Turning the oven's door handle has to turn a catch inside the door. Design the shaft between them. Datum: the door's outer face, z outward.

- Bearing: phosphor bronze, 12 mm bore, from z +1.5 to −11.5.
- Handle: a 12 mm blind bore from z 1.7 to 27.7, crossed by a 5 mm pin at z 15.7.
- Catch: a 10 mm rod, pressed in square to the axis at z −21 and parallel to the handle's pin.

Someone may hang 150 N on the lever's end, 174 mm from the axis, with the catch against its stop. The shaft must not pull out of the door, and end play should stay under 1 mm. Behind the door's face there are 32 mm of depth, up to the rim of the door's inner pan, and a space 30 mm across. From z −27 inward the latch's spring narrows that space: it swings to about 12 mm from the axis as the handle turns.

It is used many times a day, unoiled, in a warm door. One per oven, 2,000 a year.

A 10 mm hole through a 12 mm shaft would leave 1 mm on each side. So the inner end is a head, 22 mm across and 18 mm long, with 6 mm either side of the catch's hole. The head's shoulder also stops the shaft from pulling out: it lies 0.4 mm behind the bearing, and the shaft goes in from behind.

The rest is 11.9 mm in diameter, which turns freely in the bearing and fits the handle's bore. It ends at z 26, 1.7 mm short of the bore's bottom.

The weakest place is the 5 mm pin hole. There 150 N x 174 mm = 26 Nm acts on a torsion modulus of about 213 mm³, so 123 MPa in shear. Stainless steel 420 takes that and wears well against the bearing. The shaft is turned from bar, and both cross holes are drilled and reamed in one jig, to keep them parallel.

CAD program (FreeCAD, mm):

```python
"""Spindle."""

import FreeCAD as App
import Part
from FreeCAD import Vector

PLAY = 0.1
AXLE = 12
BUSH_L = 11.5
COLLAR = 1.5
HANDLE_Z = COLLAR + 0.2
CROSS_PIN = 5
CROSS_PIN_Z = 14
HEAD_D, HEAD_Z, SPINDLE_END = 22, (-30, -BUSH_L - 0.4), 26
CATCH_D = 10
CATCH_Z = -21


def chamfered_cylinder(diameter, bottom, top):
    cylinder = Part.makeCylinder(diameter / 2, top - bottom, Vector(0, 0, bottom))
    rim = [e for e in cylinder.Edges if abs(e.CenterOfMass.z - top) < 1e-3]
    return cylinder.makeChamfer(0.5, rim)


head = chamfered_cylinder(HEAD_D, *HEAD_Z)
axle = chamfered_cylinder(AXLE - PLAY, HEAD_Z[1], SPINDLE_END)
spindle = head.fuse(axle)

cross_holes = [
    Part.makeCylinder(diameter / 2, HEAD_D, Vector(0, 0, z), Vector(side, 0, 0))
    for diameter, z in ((CATCH_D, CATCH_Z), (CROSS_PIN, HANDLE_Z + CROSS_PIN_Z))
    for side in (1, -1)
]

result = spindle.cut(cross_holes)
Part.show(result)
```
